Design the piece that turns a valve rotor and backs up the spring that presses on it. Heights are from the rotor's top face.

The rotor has a socket 14.2 mm wide and 7 mm deep, with a slot 45 x 4.2 mm, 6 mm deep, across it. It must be free to settle flat under you. The spring, 25 mm inside and 32 mm outside, stands on the rotor and must be held to a length of 28 mm, where it pushes with 340 N. Above, a fixed bridge holds a 6001 bearing (12 x 28 x 8) from height 35 to 43; its inner ring is 17.1 mm across and takes the thrust. A gearmotor on the bridge has a hollow hub, 12 mm bore with a flat 4.55 mm from the axis, from height 53 to 71, and gives 4 N m at most. The valve is warm, up to 70 °C, and stays dry here. We make 400 valves a year.

Two jobs meet in one part: thrust goes up from spring to bearing, torque goes down from motor to rotor. Apart from a flat and a cross hole it is round about one axis, so it is turned from stainless 304 bar.

A flange, 34 mm across and 5 mm thick, has its underside at 28 mm and so sets the spring's length. Below it a 24 mm boss, 18 mm long, centres the coils. Above it a 16 mm collar meets the bearing at 35 mm and touches only the inner ring, so nothing rubs.

The foot is 14 mm thick and ends 0.5 mm above the socket's floor. It therefore never presses on the rotor; only the spring does. A 4 mm cross pin, pressed in 3 mm below the rotor's top, drives through the slot and can slide up and down in it.

The 12 mm top end has a 17 mm long flat for the hub. It runs down to 52 mm, which leaves 1 mm free below the hub. A 16 mm flat would stop at 53 mm, just where the hub begins: with ordinary tolerances its shoulder could meet the hub first and push the spring's thrust into the gearmotor. Counting only the 10.5 mm round that fits beside the flat, 4 N m gives 18 MPa.

The part in build123d (millimetres):

```python
"""Spindle. Its z = 0 lies 48 mm below the rotor's top face (ROTOR_TOP)."""

from build123d import *

UP = (0, 0, 1)
RIGHT = (1, 0, 0)
CUT = Mode.SUBTRACT


def at(x, y, z, way=UP):
    """The place of a fastener whose head looks along way."""
    return Plane((x, y, z), z_dir=way).location


TIGHT = 0.03                                    # dowel pins are pressed into holes so much smaller
BEARING_BORE = 12
TAIL = 22
FLAT = 4.5
FLAT_LENGTH = 17                                # ends 1 mm below the hub, which must take no thrust
STATOR_H = 25
ROTOR_H = 20
FACE_T = 3
SPRING_H = 28
SPINDLE_D = 14
SOCKET = 7
ROTOR_TOP = STATOR_H + FACE_T + ROTOR_H
BRIDGE_Z, BRIDGE_T, DRIVE_PIN_Z = ROTOR_TOP + SPRING_H + 7, 12, ROTOR_TOP - 3


def block(x0, x1, y0, y1, z0, z1, mode=Mode.ADD):
    with Locations(((x0 + x1) / 2, (y0 + y1) / 2, (z0 + z1) / 2)):
        Box(abs(x1 - x0), abs(y1 - y0), abs(z1 - z0), mode=mode)


def rod(d, z0, z1, places=((0, 0),), mode=Mode.ADD):
    with Locations(*places), Locations((0, 0, (z0 + z1) / 2)):
        Cylinder(d / 2, abs(z1 - z0), mode=mode)


def plan(points):
    """A polygon; a third number rounds that corner."""
    with BuildSketch() as sketch:
        Polygon(*[p[:2] for p in points], align=None)
        for x, y, radius in [p for p in points if len(p) == 3]:
            fillet(sketch.vertices().sort_by_distance((x, y, 0))[0], radius)
    return sketch.sketch


def turned(points, mode=Mode.ADD, places=((0, 0),)):
    """A profile of (r, z), revolved at each place."""
    ring = revolve(Plane.XZ * plan(points), Axis.Z, mode=Mode.PRIVATE)
    with Locations(*places):
        add(ring, mode=mode)


def motor_end(z, way):
    """The flat by which a gearmotor drives a shaft that ends at z."""
    block(FLAT, 10, -10, 10, z, z - way * FLAT_LENGTH, CUT)


SPINDLE_END = BRIDGE_Z + BRIDGE_T + TAIL
SPINDLE_PROFILE = [(BEARING_BORE / 2 - 0.5, SPINDLE_END), (BEARING_BORE / 2, SPINDLE_END - 0.5), (BEARING_BORE / 2, BRIDGE_Z), (8, BRIDGE_Z), (8, BRIDGE_Z - 2),
                   (17, BRIDGE_Z - 2), (17, ROTOR_TOP + SPRING_H), (12, ROTOR_TOP + SPRING_H), (12, ROTOR_TOP + 10), (SPINDLE_D / 2, ROTOR_TOP + 10),
                   (SPINDLE_D / 2, ROTOR_TOP - SOCKET + 1), (SPINDLE_D / 2 - 0.5, ROTOR_TOP - SOCKET + 0.5)]

with BuildPart() as part:
    turned([(0, SPINDLE_END), *SPINDLE_PROFILE, (0, SPINDLE_PROFILE[-1][1])])
    rod(4 - TIGHT, -20, 20, [at(0, 0, DRIVE_PIN_Z, RIGHT)], CUT)
    motor_end(SPINDLE_END, 1)

result = part.part
```
